This is the rotating housing of a drone's outrunner motor; it holds the magnets and carries two folding blades. Heights are from the underside of the fixed motor base.

Requirements:
- Hold a steel magnet ring, 19.16 mm outside and 15.9 inside, from 4.0 to 8.5 mm, true to the shaft.
- Fix to a shaft end of 3.04 mm that finishes at 12.2 mm.
- Carry the blades at 12.2 mm on two M1.6 shoulder screws, 11.2 mm apart. Each blade pulls outward with 37 N at 7,700 rpm.
- Clear the windings, which rise to 9.1 mm, and the arm's rim, 22 mm across, which rises to 3.2 mm.
- Let cooling air past the windings.
- 240,000 a year; every gram counts.

The steel ring carries the magnetic flux, so the bell only has to hold it, and aluminium will do. It is turned from 6061-T6 bar, with the magnet bore and shaft bore cut in one chucking; any offset between them would shake the camera.

The skirt is 20.4 mm outside and 19.2 inside, a 0.6 mm wall. The ring is bonded in and stops on a step at 8.5 mm. The skirt ends at 3.6 mm, 0.4 above the arm's rim.

The top is 2.4 mm thick, from 9.8 to 12.2 mm. That clears the windings by 0.7 mm and gives the M1.6 screws 2.2 mm of thread. Countersinks 0.2 mm deep take the run-out of the screw threads, so their shoulders sit flat. The shaft bore is 3.03 mm, within 0.005 mm, and grips the shaft by 0.01 mm. A 3.00 mm bore would grip by 0.04 mm, which is too much: it stretches the bore by over 1%, and 6061-T6 yields at 0.4%, so the shaft could tear the bore and go in crooked. A grip of 0.01 mm stretches it by 0.3% and still holds about 0.3 N m, against the motor's peak of 0.015 N m. At the loose limit, 0.005 mm, it holds half of that, still ten times the peak; at the tight limit, 0.015 mm, only the innermost 0.2 mm or so of the metal yields.

Four curved slots between the blade screws let air through and take out mass.

The part in FreeCAD (millimetres):

```python
"""Motor bell."""

import math

import FreeCAD as App
import Part
from FreeCAD import Vector

M16 = 1.6
LEAD_IN = 0.15
BELL_EDGE = 0.3
MAGNET_Z = (4, 8.5)
BELL_D, BELL_BORE, BELL_STEP_D, BELL_Z, BELL_WEB, BELL_TOP = 20.4, 19.2, 18.4, 3.6, 9.8, 12.2
BELL_SLOT, BELL_SLOT_R, BELL_SLOT_SPAN, BELL_SLOT_AT = 4.4, 6.4, 14, (56, 124, 236, 304)
SHAFT_HEAD_D, SHAFT_PRESS = 3.04, 0.01  # the bore is smaller than the shaft's end by the press
PIVOT_R = 5.6
PIVOT_SINK = 2
BLADE_THREAD = BELL_TOP - BELL_WEB


def pair(*spots):
    """Each spot on the right, then on the left."""
    return [(side * x, *rest) for x, *rest in spots for side in (1, -1)]


def turned(profile):
    """An (r, z) profile revolved about z."""
    points = [Vector(r, 0, z) for r, z in profile]
    face = Part.Face(Part.makePolygon(points + points[:1]))
    return face.revolve(Vector(0, 0, 0), Vector(0, 0, 1), 360)


def polar(radius, angle, z=0):
    """The point at a radius and an angle in degrees."""
    return Vector(radius * math.cos(math.radians(angle)), radius * math.sin(math.radians(angle)), z)


def arc_slot(angle):
    """A round-ended slot through the web, curved about z and centred on the angle."""
    start, end = angle - BELL_SLOT_SPAN / 2, angle + BELL_SLOT_SPAN / 2
    inner, outer = BELL_SLOT_R - BELL_SLOT / 2, BELL_SLOT_R + BELL_SLOT / 2
    a, b = polar(outer, start, BELL_WEB), polar(outer, end, BELL_WEB)
    c, d = polar(inner, end, BELL_WEB), polar(inner, start, BELL_WEB)
    end_tip = polar(BELL_SLOT_R, end, BELL_WEB) + polar(BELL_SLOT / 2, end + 90)
    start_tip = polar(BELL_SLOT_R, start, BELL_WEB) + polar(BELL_SLOT / 2, start - 90)
    wire = Part.Wire([
        Part.Arc(a, polar(outer, angle, BELL_WEB), b).toShape(),
        Part.Arc(b, end_tip, c).toShape(),
        Part.Arc(c, polar(inner, angle, BELL_WEB), d).toShape(),
        Part.Arc(d, start_tip, a).toShape(),
    ])
    return Part.Face(wire).extrude(Vector(0, 0, BELL_TOP - BELL_WEB))


rim, bore, step, hole = BELL_D / 2, BELL_BORE / 2, BELL_STEP_D / 2, (SHAFT_HEAD_D - SHAFT_PRESS) / 2
bell = turned([(bore, BELL_Z), (rim, BELL_Z), (rim, BELL_TOP - BELL_EDGE), (rim - BELL_EDGE, BELL_TOP), (hole, BELL_TOP), (hole, BELL_WEB + LEAD_IN), (hole + LEAD_IN, BELL_WEB),
               (step, BELL_WEB), (step, MAGNET_Z[1]), (bore, MAGNET_Z[1])])
for angle in BELL_SLOT_AT:
    bell = bell.cut(arc_slot(angle))
sink_depth = (PIVOT_SINK - M16) / 2  # a 90 degree countersink
for x, y, z in pair((PIVOT_R, 0, BELL_TOP)):
    bell = bell.cut(Part.makeCylinder(M16 / 2, BLADE_THREAD, Vector(x, y, z - BLADE_THREAD)))
    bell = bell.cut(Part.makeCone(M16 / 2, PIVOT_SINK / 2, sink_depth, Vector(x, y, z - sink_depth)))

result = bell
Part.show(result)
```
